A suspension arm on our mobile robot swings on a sleeve that one M8 bolt draws against a steel side plate. We need the piece behind that plate which the bolt screws into.

Take the bolt's axis and the plate's back face as datum. The plate is mild steel, 6 mm thick, part of a welded frame, with a 14 mm hole on the axis. The sleeve's spigot fills the hole and takes all side load, so your piece sees only the bolt's pull: 10 kN when tightened. The bolt's end reaches 12.6 mm beyond the back face. A cross wall of the frame stands 11 mm to one side of the axis, square to the plate.

Nobody can hold a nut back there once the robot is built. The thread has to line up with the pivot's holes, which are reamed after welding. Dry indoor use. Quantity: 400 a year.

With no access from behind, the thread must belong to the frame, so this is a pad welded to the plate's back. Mild steel S235 welds to the frame without trouble.

It is 10 mm thick, which the bolt passes right through. At 10 kN the thread's shear is about 10,000 / (π x 8 x 10 x 0.5) = 80 MPa, which S235 bears.

The outline is a 30 mm disc. It overlaps the 14 mm hole by 8 mm, and leaves an edge for the weld. The cross wall is only 11 mm away, so the disc has a flat there, lying against the wall. That leaves 7 mm of steel beside the thread and still 4 mm over the hole's rim.

The blank is laser-cut with a 5 mm pilot hole, not with the model's 8 mm, which stands for the finished M8 thread. After welding, the hole is drilled to 6.8 mm and tapped, both guided through the pivot's reamed holes. The drill cleans up a pilot that lies up to 0.9 mm off, so welding distortion within that can't put the thread out of line.

The model, in build123d:

```python
"""Pivot pad. Welded to the side plate's back, at z = 0, where it takes the pivot's bolt; its flat lies against the cross wall. The hole is drawn at the M8 thread's outer diameter."""

from build123d import *

BULKHEAD_X = 186
PIVOT_X = 175
PIVOT_PAD_D = 30
PIVOT_PAD_T = 10


def holes(points, d, plane=Plane.XY, depth=None):
    with Locations(*[plane.location * Pos(*p) for p in points]):
        Hole(d / 2, depth)


with BuildPart() as pad:
    with BuildSketch():
        Circle(PIVOT_PAD_D / 2)
        with Locations((BULKHEAD_X - PIVOT_X, 0)):
            Rectangle(PIVOT_PAD_D, PIVOT_PAD_D, align=(Align.MIN, Align.CENTER), mode=Mode.SUBTRACT)
    extrude(amount=PIVOT_PAD_T)
    holes([(0, 0)], 8)

result = pad.part
```
